- Part of a humanoid's trunk: carries a lidar in front, and covers the waist joint behind it down to at least z −50.
- Datum: underside of the torso's base; front is −y, z up, x = 0 in the middle.
- Base: front face at y −64, 10 mm high, with a post at each side, x 48 to 71, up to z 30.
- Lidar: 62 mm across, 60 long, 230 g, centred at x 0, z 10 and pointing forward; four M3 threads in its back on a 44 mm circle, at 45°.
- Motion: the trunk bows 45° forward about a cross axis at y 0, z −46. It also twists up to 90° each way about its upright axis at x 0, y 0, and leans up to 20° to each side. At full lean with much twist the skirt would meet the pelvis, so the controller stops the bow at 20 to 38° there. The pelvis stays behind; its front runs from y −30, z −85 down to y −63, z −137, between x −58 and 58, and is set back 1.5 mm from there out to x ±63.
- 60 a year, used indoors.

The bow decides this shape. A flat plate hanging straight down to z −52 would swing its lower back edge to within 1 mm of the pelvis at 45° of bow and 20° of twist. So below z −22 the skirt bends forward, and its lip hangs 20 mm further out. The same edge then clears the pelvis by about 8 mm in a straight bow. The lip is 9 mm thick.

With the trunk twisted by about 42° in a full bow, a lip down to z −55 would pass the pelvis's edge at x 58 by only 0.5 mm, which print tolerance and the screws' play can use up. So the lip ends at z −52: it clears by 3.4 mm there, and still covers the joint down to z −50.

The bend, the lip and the flat plate come out in one piece from powder-printed PA12, with no tool to pay for at this volume.

The upper plate is 5 mm thick and 136 mm wide, to reach the base's posts. Two M4 screws at each side, at z 6 and 23, hold it to base and post. The lidar is screwed on first, from behind, with countersunk M3 screws that lie flush. A 2.9 mm hole sits between each pair of M4 holes.

The part in build123d (millimetres):

```python
"""Lidar skirt."""

import math
from functools import cache
from typing import NamedTuple
from build123d import *

THROUGH, SMALL_HOLE = 600, 2.9
PITCH = {2: 0.4, 2.5: 0.45, 3: 0.5, 4: 0.7, 5: 0.8, 6: 1, 8: 1.25}
CLEARANCE = {2: 2.4, 2.5: 2.9, 3: 3.4, 4: 4.5, 5: 5.5, 6: 6.6, 8: 9}
COUNTERBORE = {2.5: 5, 3: 6.2, 4: 8, 5: 9.5}
COUNTERSINK = 2.24  # times the thread
CAP = "ISO4762"
SUNK = "ISO10642"
BASE_FRONT = -64
BASE_WALL = (8, 30, 48)
LIDAR_Z = 10
LIDAR_PCD = 44
SKIRT_T, SKIRT_HALF, SKIRT_LOW, SKIRT_SCREWS = 5, (68, 42, 46), -52, ((-61, 6), (-61, 23), (61, 6), (61, 23))
SKIRT_SWEEP, SKIRT_LIP, SKIRT_BEND = 20, 9, (-22, -36)  # the lip stands forward and passes the pelvis in a bow
ADD, CUT, KEEP = Mode.ADD, Mode.SUBTRACT, Mode.INTERSECT
X, Y, Z = Vector(1, 0, 0), Vector(0, 1, 0), Vector(0, 0, 1)


def sin(degrees):
    return math.sin(math.radians(degrees))


def cos(degrees):
    return math.cos(math.radians(degrees))


def front(y):
    """Sketch plane with x across and z up; it extrudes toward -y."""
    return Plane.XZ.offset(-y)


def side(x):
    return Plane.YZ.offset(x)


def frame(origin, z=Z, x=None):
    z = Vector(z).normalized()
    return Location(Plane(origin, x_dir=x or (X if abs(z.X) < 1e-6 else Z if abs(z.Z) < 1e-6 else Y.cross(z)), z_dir=z))


def both_sides(half):
    """A half outline and its mirror image."""
    return [*half, *((-c[0], *c[1:]) for c in reversed(half))]


def outline(corners):
    """A face through corners (u, v), (u, v, radius) or (u, v, -chamfer)."""
    points, ends, edges = [Vector(*c[:2]) for c in corners], [], []
    for k, corner in enumerate(corners):
        p, size = points[k], corner[2] if len(corner) > 2 else 0
        a, b = (points[k - 1] - p).normalized(), (points[(k + 1) % len(points)] - p).normalized()
        half = a.get_angle(b) / 2
        back = size * cos(half) / sin(half) if size > 0 else -size
        ends.append((p + a * back, p + (a + b).normalized() * size * (1 / sin(half) - 1) if size > 0 else None, p + b * back))
    for k, (start, middle, end) in enumerate(ends):
        if (start - ends[k - 1][2]).length > 1e-6:
            edges.append(Edge.make_line(ends[k - 1][2], start))
        if (end - start).length > 1e-6:
            edges.append(Edge.make_line(start, end) if middle is None else Edge.make_three_point_arc(start, middle, end))
    return Face(Wire(edges))


def shape(*corners, radius=0, mode=ADD):
    add(outline([(*c, radius) if len(c) == 2 else c for c in corners]), mode=mode)


def spun(*profile):
    """A profile of (diameter, z) corners, turned about z."""
    return Solid.revolve(Plane.XZ * outline([(c[0] / 2, *c[1:]) for c in profile]), 360, Axis.Z)


def turned(*profile, mode=ADD):
    add(spun(*profile), mode=mode)


def drill(places, *steps):
    """Holes whose wall runs through the given (diameter, z), from the top down."""
    with Locations(*places):
        turned((0, steps[0][1]), *steps, (0, steps[-1][1]), mode=CUT)


class Screws(NamedTuple):
    """Screws of one size. Each place is the face under the head, or the top of a sunk head, with z pointing out; the thread starts grip below it."""

    kind: str
    size: float
    length: float
    grip: float
    places: list

    def at(self, *places):
        return self._replace(places=[a * b for a in places for b in self.places])

    def clear(self, sink=0):
        d, sunk = CLEARANCE[self.size], COUNTERSINK * self.size
        if self.kind == SUNK:
            drill(self.places, (sunk + 2 * (sink + 0.2), sink + 0.2), (d, (d - sunk) / 2), (d, -self.grip - 0.2))
        elif sink:
            drill(self.places, (COUNTERBORE[self.size], sink), (COUNTERBORE[self.size], 0), (d, 0), (d, -self.grip - 0.2))
        else:
            drill(self.places, (d, 0), (d, -self.grip - 0.2))

    def tap(self, through=0):
        pitch = PITCH[self.size]
        if through:
            drill(self.places, (self.size, -self.grip), (self.size, -self.grip - through))
        else:
            end = -self.length - 1.5 * pitch
            drill(self.places, (self.size, -self.grip), (self.size, end), (self.size - pitch, end), (self.size - pitch, end - 1.6 * pitch))

    def threads(self, depth=None):
        """The tapped holes of a bought part."""
        end = self.grip + depth if depth else self.length + 1.5 * PITCH[self.size]
        return [{"male": False, "d": self.size, "pitch": PITCH[self.size], "from": point(p, -self.grip), "to": point(p, -end)} for p in self.places]


def numbers(vector):
    return [round(v, 4) + 0.0 for v in vector]


def point(place, z=0):
    return numbers((place * Pos(0, 0, z)).position)


def from_front(size, length, y, grip, spots, kind=CAP):
    return Screws(kind, size, length, grip, [frame((x, y, z), -Y) for x, z in spots])


def from_behind(size, length, y, grip, spots, kind=CAP):
    return Screws(kind, size, length, grip, [frame((x, y, z), Y) for x, z in spots])


def pairs(x, heights, middle=0):
    return [(middle + s * x, z) for s in (1, -1) for z in heights]


def corners(middle, width, height):
    return pairs(width / 2, (middle[1] - height / 2, middle[1] + height / 2), middle[0])


SKIRT_FIXING = from_front(4, 12, BASE_FRONT - SKIRT_T, SKIRT_T, SKIRT_SCREWS)
LIDAR_SCREWS = from_behind(3, 10, BASE_FRONT, SKIRT_T, corners((0, LIDAR_Z), LIDAR_PCD * cos(45), LIDAR_PCD * sin(45)), SUNK)


@cache
def make_lidar_skirt():
    (plate, neck, lip), (root, knee), face = SKIRT_HALF, SKIRT_BEND, BASE_FRONT - SKIRT_T
    back, nose = BASE_FRONT - SKIRT_SWEEP, BASE_FRONT - SKIRT_SWEEP - SKIRT_LIP
    with BuildPart() as skirt:
        with BuildSketch(side(0)):
            shape((BASE_FRONT, BASE_WALL[1]), (face, BASE_WALL[1]), (face, root, 2), (nose, knee, 6), (nose, SKIRT_LOW, 3), (back, SKIRT_LOW, 2), (back, knee - 1, 3), (BASE_FRONT, root - 3, 6))
        extrude(amount=plate, both=True)
        with BuildSketch(front(0)):
            shape(*both_sides(((plate, BASE_WALL[1], 3), (plate, -8, 3), (neck + 4, -8, 4), (neck, -32), (lip, -35), (lip, SKIRT_LOW, 4))))
        extrude(amount=THROUGH, mode=KEEP)
        SKIRT_FIXING.clear()
        drill([frame((x, face, (low + high) / 2), -Y) for (x, low), (_, high) in (SKIRT_SCREWS[:2], SKIRT_SCREWS[2:])], (SMALL_HOLE, 0), (SMALL_HOLE, -SKIRT_T))
        LIDAR_SCREWS.clear()
    return skirt.part


result = make_lidar_skirt()
```
